- Innermost of three concentric shafts in a robot's forearm: it links a spur wheel at the rear to a bevel pinion at the wrist.
- Positions in mm from the wrist end. Pinion: bore 20, cross pin Ø5 at 17. Wheel: bore 20, cross pin Ø5 at 2,587.5, and its hub ends at 2,608. A wall stands at 2,611.
- Steadies: three bearings of 20 bore, starting at 154, 899.5 and 1,645. The wheel's own bearing is centred at 2,601. Between the steadies lie tubes of 25.4 bore.
- A lip seal for a Ø20 shaft runs at about 2,563.
- Fitting: pushed in blind through all three steadies.
- Duty: 2,160 rpm, peaks of 39 N m.
- Quantity: 120 a year.

A plain bar does this job: nothing on it needs a shoulder, because pins hold both gears. It is 42CrMo4 bright bar, cut to 2,609, 1 mm past the hub, and centreless-ground to 19.95, which slides through every 20 bore.

The longest span, from the last steady to the wheel's bearing, is about 0.95 m. A 20 mm bar whirls there at about 2,700 rpm, a quarter above its speed. Torque is easy: 39 N m gives 25 MPa in the plain bar and about 100 MPa in each shear plane of a Ø5 pin.

Both ends have a 3.5 chamfer. In the 25.4 tubes the bar's nose can lie 2.7 off centre, and the chamfer still leads it into the next bearing.

The cross holes are reamed in a jig, parallel to each other. The alloy is there for the seal: its track is induction-hardened before grinding, or the lip would wear a groove. Bare, the bar's rear end would cut that lip, which has to pass the 45° chamfer's corner and the sharp mouths of the wheel's cross hole, up to 24 mm from the end. So the seal goes on after the bar and before the wheel, pushed from the rear over a greased sleeve, 0.3 thick and with a smooth, tapered nose, that covers the bar's last 30 mm and is then drawn off. The sleeve is a fitting tool, and one serves every robot.

CAD program (FreeCAD, mm):

```python
"""J6 shaft."""

import FreeCAD as App
import Part
from FreeCAD import Vector

FOREARM = 2135
GEARBOX_Z = 475
WRIST_DRIVES = {"J4": ((60, 80), 20, 60, 400, 20), "J5": ((-110, 0), 34, 54, 424, 20), "J6": ((60, -80), 34, 46, 450, 14)}  # motor's place

J6_PIN_Z = 19.5
J6_BAR_Z, J6_BAR_D, J6_BAR_NOSE = -FOREARM + 17, 20 - 0.05, 3.5
J6_BAR_L = GEARBOX_Z + 16 - J6_BAR_Z
# The lip seal passes the rear chamfer and cross hole on a fitting sleeve over the last 30
J6_BAR_WORK = [Part.makeCylinder(5 / 2, 25, Vector(0, 10.5, z), Vector(0, -1, 0)) for z in (17, WRIST_DRIVES["J6"][3] + J6_PIN_Z - J6_BAR_Z)]

bar = Part.makeCylinder(J6_BAR_D / 2, J6_BAR_L)
bar = bar.makeChamfer(J6_BAR_NOSE, [e for e in bar.Edges if isinstance(e.Curve, Part.Circle)])
bar = bar.cut(J6_BAR_WORK)

result = bar
Part.show(result)
```
